- Closes the contact cells of a 400 V tap-off box, under its isolator; 10,000 a year.
- Datum: the cells' top rim; y from the outlet's centre toward the lid hinge, mm.
- Cells: 131.8 x 50.8 outside, centred at y −4; screw bosses at x ±74.5. Links end flush with the rim; plugging in pushes them up with about 70 N.
- Links' ears stick out in front to y −30, z −8 to 0. They stay live with the lid open and must be out of reach.
- Isolator fingers: 8 x 12, up to z 21, at x 0, 26, 52, y −18 and 10.
- Blades, 3 x 40, swing down between them to z 10 about a hinge 145 behind.
- On top: two arc chutes, 9 apart about y −3.5, screwed at x 13 and 39. Their loose steel plates sit 3.5 behind the open faces, 7 to 17 above the cover. The fingers at y −18 also stay live with the lid open; an arc hood over both chutes keeps them out of reach.

The links are held down by the cover's rim, so two screws through its ears take the 70 N of plugging in. It is moulded in flame-retardant, glass-filled polyamide.

It is 15 mm high. The isolator fingers then stand 6 mm out of the roof, 1 mm under the first arc plate. Each pair has its own cell and a 9 x 13.2 mm opening. N and PE are not switched, so the roof over them is closed.

The blade slots are 4.7 x 44.7 mm at the top and lie 0.9 mm toward the hinge, because the blades come in on an arc. They end 2 mm below the shut blades.

An apron hangs 16 mm down in front of the live ears, 8 mm past their lower edges, and ribs give each ear its own pocket.

Six posts rise between the chutes. At the foot they are 16 mm long, the 9 + 2 x 3.5 mm between the plates, so no plate can slide out.

CAD program (CadQuery, mm):

```python
"""Contact cover."""

import math
import cadquery as cq

DRAFT = 0.6
ROOT_R = 0.6  # at the roots of ribs and bosses
SHUT_OFF = 3.0  # where the halves of a mould close on each other
TAPPING_CLEAR = 3.2
TAPPING_PILOT = 2.4
TAPPING_DEPTH = 9
PITCH = 26
POLES = [k * PITCH for k in (-2, -1, 0, 1, 2)]  # PE, N, L1, L2, L3
PHASES = POLES[2:]
BETWEEN = [x + PITCH / 2 for x in POLES[:-1]]
SLOT_PLAY = 0.2
PORT_Y = -18
BOX_T = 1.5
LID_TOP = 92
CARRIER_T = 2.5
WALL = 1.8
LOAD_Y = PORT_Y + 28
LINK_W = 18
LINK_H = 37
LINK_T = 3
CRATE, CRATE_Y = (5 * PITCH + WALL, LOAD_Y - PORT_Y + LINK_W + 1.2 + 2 * WALL), (PORT_Y + LOAD_Y) / 2
CELL = (PITCH - WALL, (CRATE[1] - 3 * WALL) / 2)
CELLS = [(x, CRATE_Y + s * (CELL[1] + WALL) / 2) for x in POLES for s in (-1, 1)]
FINGER_W = 12
CLIPS, FINGER_SLOT = [(x, y) for y in (PORT_Y, LOAD_Y) for x in PHASES], (9, FINGER_W + 1.2)
COVER_H, COVER_BOSS_X, COVER_BOSS_D, COVER_BOSS_SOLID, COVER_EAR_T = 15, 74.5, 7, 11, 2.5
APRON_H = 16
APRON_GAP = 1.2
COVER_ROOF = 2
BLADE_ROOM, BLADE_SWING = (1, 4, 2), 0.9  # across, along and under each blade; its slot lies toward the hinge
BLADE_L = 40
BLADE_DROP = 41
LINK_Z = BOX_T + CARRIER_T
CHUTE_Y = -3.5
CHUTE_GAP = 9
CHUTE_POST_X = 6.4
CHUTE_POST_T = 2.4
ARC_T = 1
ARC_SETBACK = 3.5
ARC_LEVELS = [7.5 + 3 * k for k in range(4)]  # the first lies just over the fingers' flared tips, which lead the arc to it
CHUTE_SCREWS = [(x, CHUTE_Y) for x in BETWEEN[2:]]


def flat(z, up=1):
    return cq.Plane(origin=(0, 0, z), xDir=(1, 0, 0), normal=(0, 0, up))


def grown(size, by):
    return (size[0] + 2 * by, size[1] + 2 * by)


def lean(height, draft=DRAFT):
    return height * math.tan(math.radians(draft))


def both_sides(x, y=0):
    return [(-x, y), (x, y)]


def prisms(size, places, z0, z1, draft=0, r=0):
    """A boss or pocket at each place, round or rectangular, that narrows from z0 to z1."""
    up = 1 if z1 > z0 else -1
    plan = cq.Sketch().push([(x, up * y) for x, y in places])
    if isinstance(size, tuple):
        plan = plan.rect(*size).reset()
    else:
        plan = plan.circle(size / 2).reset()
    if r:
        plan = plan.vertices().fillet(r).reset()
    return cq.Workplane(flat(z0, up)).placeSketch(plan).extrude(abs(z1 - z0), taper=draft)


def mirrored(half):
    return [(-x, y) for x, y in reversed(half)] + list(half)


def creases(body):
    """The sharp inside edges of what is built so far."""
    solid = body.solids().val()

    def is_inside_corner(edge):
        middle = edge.positionAt(0.5)
        normals = [face.normalAt(middle) for face in edge.ancestors(solid, "Face").Faces()]
        if normals[0].cross(normals[-1]).Length <= 0.3:
            return False
        # Beside an inside corner this point lies in the material, beside an outside one in the air.
        return solid.isInside(middle + (normals[0] - normals[-1]) * 0.01)

    return body.edges().filter(is_inside_corner)


def blade_slots():
    floor = LID_TOP - BLADE_DROP - LINK_Z - LINK_H - BLADE_ROOM[2]
    size = grown((LINK_T + BLADE_ROOM[0], BLADE_L + BLADE_ROOM[1]), lean(COVER_H - floor, SHUT_OFF))
    return prisms(size, [(x, CRATE_Y + BLADE_SWING) for x in PHASES], COVER_H, floor, SHUT_OFF, 2 * ROOT_R)


# One cell for each pair of fingers, which reach through the roof into the arc chutes.
x, front = CRATE[0] / 2 + APRON_GAP, CRATE_Y - CRATE[1] / 2 - APRON_GAP
ear = COVER_BOSS_D / 2 + 1
corner, ribs = (x + WALL, front - WALL), BETWEEN + [s * (CRATE[0] / 2 - 2 * WALL) for s in (-1, 1)]
plate = (
    cq.Workplane("XY")
    .polyline(
        mirrored(
            [
                corner,
                (x + WALL, CRATE_Y - ear),
                (COVER_BOSS_X + ear, CRATE_Y - ear),
                (COVER_BOSS_X + ear, CRATE_Y + ear),
            ]
        )
    )
    .close()
    .extrude(COVER_EAR_T)
)
plate = plate.edges("|Z").edges("not (<X or >X or <Y)").fillet(1)
plate = plate.edges("|Z").edges("<Y").fillet(2 * WALL)
plate = plate.edges("|Z").edges("<X or >X").fillet(4)

cover = (
    prisms(CRATE, [(0, CRATE_Y)], 0, COVER_H, DRAFT, WALL + ROOT_R)
    .faces(">Z")
    .edges()
    .fillet(WALL)
    .union(plate)
    .cut(prisms(CELL, CELLS, 0, COVER_H - COVER_ROOF, DRAFT))
)

# Bosses for the arc chutes' screws, and posts that keep their plates in
posts = [(x + s * CHUTE_POST_X, CHUTE_Y) for x in PHASES for s in (-1, 1)]
post_size = (CHUTE_POST_T, CHUTE_GAP + 2 * ARC_SETBACK)
cover = cover.union(
    prisms(COVER_BOSS_D + 1, CHUTE_SCREWS, COVER_H, COVER_H - COVER_BOSS_SOLID, DRAFT)
).union(prisms(post_size, posts, COVER_H, COVER_H + ARC_LEVELS[-1] + ARC_T / 2, DRAFT))
cover = creases(cover).fillet(ROOT_R)

# The apron hides the ears of the line links, which stay live with the lid open; its ribs give each ear a pocket of its own.
cover = (
    cover.union(prisms((CRATE[0] - WALL, WALL), [(0, front - WALL / 2)], 0, -APRON_H, DRAFT, ROOT_R + 0.2))
    .union(prisms((WALL, 2 * (APRON_GAP - SLOT_PLAY)), [(u, front) for u in ribs], 0, -APRON_H, DRAFT))
    .cut(prisms(TAPPING_PILOT, CHUTE_SCREWS, COVER_H, COVER_H - TAPPING_DEPTH))
    .cut(blade_slots())
    .cut(prisms(FINGER_SLOT, CLIPS, COVER_H, COVER_H - COVER_ROOF, r=ROOT_R))
    .cut(prisms(TAPPING_CLEAR, both_sides(COVER_BOSS_X, CRATE_Y), 0, COVER_EAR_T))
)

result = cover
```
